Base of a bench pump, 2,000 a year. It carries drive and mains parts and closes the case below and behind. Coordinates in mm: x from centre, y back from the pump head's face, z above the bench.

- Feet, 4 high: x ±40, y 54 and 230.
- Motor bracket, standing on y 73 to 105: M4 screws at x ±39, y 81 and 97.
- Power supply: M3 screws at x −41.5 and 13.5, y 166.
- Rear face at y 261: snap-in inlet 27.4 × 31.4 at x 38, z 71.5; switch 12.9 × 19.2 at x 2, z 77.
- Case walls: x ±62 at z 4, leaning in 1°; M4 screws each side at y/z 85.5/12, 235.5/12, 252.5/108.5.
- M4 earth stud: x 6, y 222.
- Cable ties, looped through the floor: x 42, y 128 and 204.
- Leaks enter ahead of the bracket and must drain there; up to 15 W of heat must escape.
- The front feet may take 70 N, weight and hand push together.

Floor and rear panel are one piece of 2 mm steel, laser-cut and bent, so the earth path from panel to stud has no joint. The paint must leave a bare ring at the stud.

The load on the front feet bends the floor most at the bracket's edge, 19 mm behind them: 70 × 19 / (111 × 2² / 6) = 18 MPa. The steel yields at about 140 MPa.

Four drain slots of 22 × 3 mm lie ahead of the bracket, so that a leak can fall out before it reaches the mains parts. Seven slots of 30 × 3 mm in the floor and four in the panel let air through; the bracket's foot covers 8 mm of each floor slot.

The side flanges lean 1° with the case and clear it by 0.3 mm. A 2 mm sheet holds less than three turns of an M4 thread, so they have 5.4 mm holes for clinch nuts. The floor flanges are 15 mm high, which leaves room for the nuts above the bend. The holes end only 1.2 mm from the floor flanges' bends and 1.8 mm from the panel flanges'; if they were laser-cut to size, bending would pull them out of round and the nuts might not hold. So they are laser-cut at 4 mm and drilled out to 5.4 mm after bending. The model has the finished holes; the flat pattern for the laser needs the 4 mm ones. All bends have a 2 mm inside radius, and 2 mm gaps where the flanges meet the wider rear keep the corners from tearing.

The part in CadQuery (millimetres):

```python
"""Chassis."""

from math import radians, tan
import cadquery as cq

DRAFT = 1
WALL = 3
RIM_Z = 3
FLANK_X = 65
NOSE_X = 53
CASE_SCREWS = [(85.5, 12), (235.5, 12), (252.5, 108.5)]
SHEET, BEND_R, FLOOR_Z, FLANGE = 2, 2, 4, 15
CLINCH = {3: (4.2, 6.3, 1.5), 4: (5.4, 7.9, 2)}  # self-clinching nuts: hole, body, height
CHASSIS_X, FLOOR_Y, PANEL_Y, PANEL_Z, SLANT = 55.5, 45.5, 261, (34, 120.5), 65
CASE_FIT, RELIEF = 0.3, 2  # room between chassis and case; slot at the end of a flange
SLANT_Y = PANEL_Y - (PANEL_Z[0] - FLOOR_Z) / tan(radians(SLANT))
FLOOR_FLANGE, PANEL_FLANGE = (76, 242), (97, 119)
FLOOR_VENTS = [(x, 112) for x in range(-24, 25, 8)]
DRAINS, DRAIN = [(x, y) for y in (56, 65) for x in (-14, 14)], (22, 3)  # what leaks in at the nose falls out before the bracket
FLOOR_TIES = [(42, 128), (42, 204)]
TIE_SLOT = (2.5, 5)
TIE_PITCH = 7
FLOOR_TIE_SLOTS = [(x + k * TIE_PITCH / 2, y) for x, y in FLOOR_TIES for k in (-1, 1)]
PANEL_VENTS = [(x, 77) for x in range(-44, -19, 8)]
VENT = (3, 30)
INLET = (38, 71.5)
INLET_CUT = (27.4, 31.4)
SWITCH, SWITCH_CUT = (2, 77), (12.9, 19.2)
SUPPLY_AT = (-14, 166)
SUPPLY_HOLES = [(SUPPLY_AT[0] + k * 27.5, SUPPLY_AT[1]) for k in (-1, 1)]
EARTH = (6, 222)
BRACKET_HOLES = [(x, y) for y in (81, 97) for x in (-39, 39)]


def mirrored(*corners):
    """The corners of a symmetrical polygon, from its right half."""
    return [*corners, *[(-x, y) for x, y in reversed(corners)]]


def bent(workplane, *points):
    """Section of a bent sheet whose outer face runs through the points, turning left."""
    path = [cq.Vector(*p) for p in points]
    ways = [(b - a).normalized() for a, b in zip(path, path[1:])]
    lefts = [cq.Vector(-w.y, w.x) * SHEET for w in ways]
    bends = []  # start and end of each bend, outside and inside
    for i, corner in enumerate(path[1:-1]):
        reach = (BEND_R + SHEET) * tan(ways[i].getAngle(ways[i + 1]) / 2)
        start, end = corner - ways[i] * reach, corner + ways[i + 1] * reach
        bends.append((start, end, start + lefts[i], end + lefts[i + 1]))

    section = workplane.moveTo(path[0].x, path[0].y)
    for start, end, _, _ in bends:
        section = section.lineTo(start.x, start.y).tangentArcPoint((end.x, end.y), relative=False)
    section = section.lineTo(path[-1].x, path[-1].y)
    last, first = path[-1] + lefts[-1], path[0] + lefts[0]
    section = section.lineTo(last.x, last.y)
    for _, _, start, end in reversed(bends):
        section = section.lineTo(end.x, end.y).tangentArcPoint((start.x, start.y), relative=False)
    return section.lineTo(first.x, first.y).close()


def flank(z):
    """Half width of the case at height z."""
    return FLANK_X - (z - RIM_Z) * tan(radians(DRAFT))


def inside(z):
    """Half width of the chassis at height z."""
    return flank(z) - WALL - CASE_FIT


def floor_front():
    """The right half of the floor's front end, which reaches into the nose."""
    return [(NOSE_X - WALL - 1.5, FLOOR_Y), (CHASSIS_X, FLOOR_Y + 7)]


lean = tan(radians(DRAFT))
floor_x, panel_x = inside(FLOOR_Z), inside(PANEL_FLANGE[0])
rear_y, rear_top = FLOOR_FLANGE[1] + RELIEF, PANEL_FLANGE[0] - RELIEF

# between the flanges it reaches out to the case
rear = bent(
    cq.Workplane("YZ"),
    (rear_y, FLOOR_Z), (SLANT_Y, FLOOR_Z), (PANEL_Y, PANEL_Z[0]), (PANEL_Y, PANEL_Z[1]),
).extrude(FLANK_X, both=True)
rear = rear.intersect(
    cq.Workplane("XZ")
    .polyline(mirrored((floor_x, FLOOR_Z), (inside(rear_top), rear_top), (CHASSIS_X, rear_top), (CHASSIS_X, PANEL_Z[1])))
    .close()
    .extrude(-PANEL_Y)
)

floor_flange = bent(
    cq.Workplane("XZ", origin=(0, FLOOR_FLANGE[0], 0)),
    (0, FLOOR_Z), (floor_x, FLOOR_Z), (floor_x - FLANGE * lean, FLOOR_Z + FLANGE),
).extrude(FLOOR_FLANGE[0] - FLOOR_FLANGE[1])
panel_flange = bent(
    cq.Workplane(cq.Plane(origin=(panel_x, PANEL_Y, PANEL_FLANGE[0]), xDir=(1, 0, lean), normal=(-lean, 0, 1))),
    (0, -FLANGE), (0, 0), (-8, 0),
).extrude(PANEL_FLANGE[1] - PANEL_FLANGE[0])
# finished size: laser-cut at 4 mm, drilled out after bending
screw_holes = cq.Workplane("YZ").pushPoints(CASE_SCREWS).circle(CLINCH[4][0] / 2).extrude(FLANK_X)
flanges = floor_flange.union(panel_flange).cut(screw_holes)

chassis = (
    cq.Workplane("XY", origin=(0, 0, FLOOR_Z))
    .polyline(mirrored(*floor_front(), (CHASSIS_X, rear_y)))
    .close()
    .extrude(SHEET)
    .union(flanges)
    .union(flanges.mirror("YZ"))
    .union(rear)
)

floor_cuts = (
    cq.Workplane("XY", origin=(0, 0, FLOOR_Z))
    .pushPoints(FLOOR_VENTS).slot2D(VENT[1], VENT[0], 90)
    .pushPoints(DRAINS).slot2D(*DRAIN)
    .pushPoints(FLOOR_TIE_SLOTS).rect(*TIE_SLOT)
    .pushPoints(BRACKET_HOLES).circle(2.25)
    .pushPoints([EARTH]).circle(2)
    .pushPoints(SUPPLY_HOLES).circle(1.7)
    .extrude(SHEET)
)
panel_cuts = (
    cq.Workplane("XZ", origin=(0, PANEL_Y, 0))
    .pushPoints(PANEL_VENTS).slot2D(VENT[1], VENT[0], 90)
    .pushPoints([INLET]).rect(*INLET_CUT)
    .pushPoints([SWITCH]).rect(*SWITCH_CUT)
    .extrude(SHEET)
)

result = chassis.cut(floor_cuts).cut(panel_cuts)
```
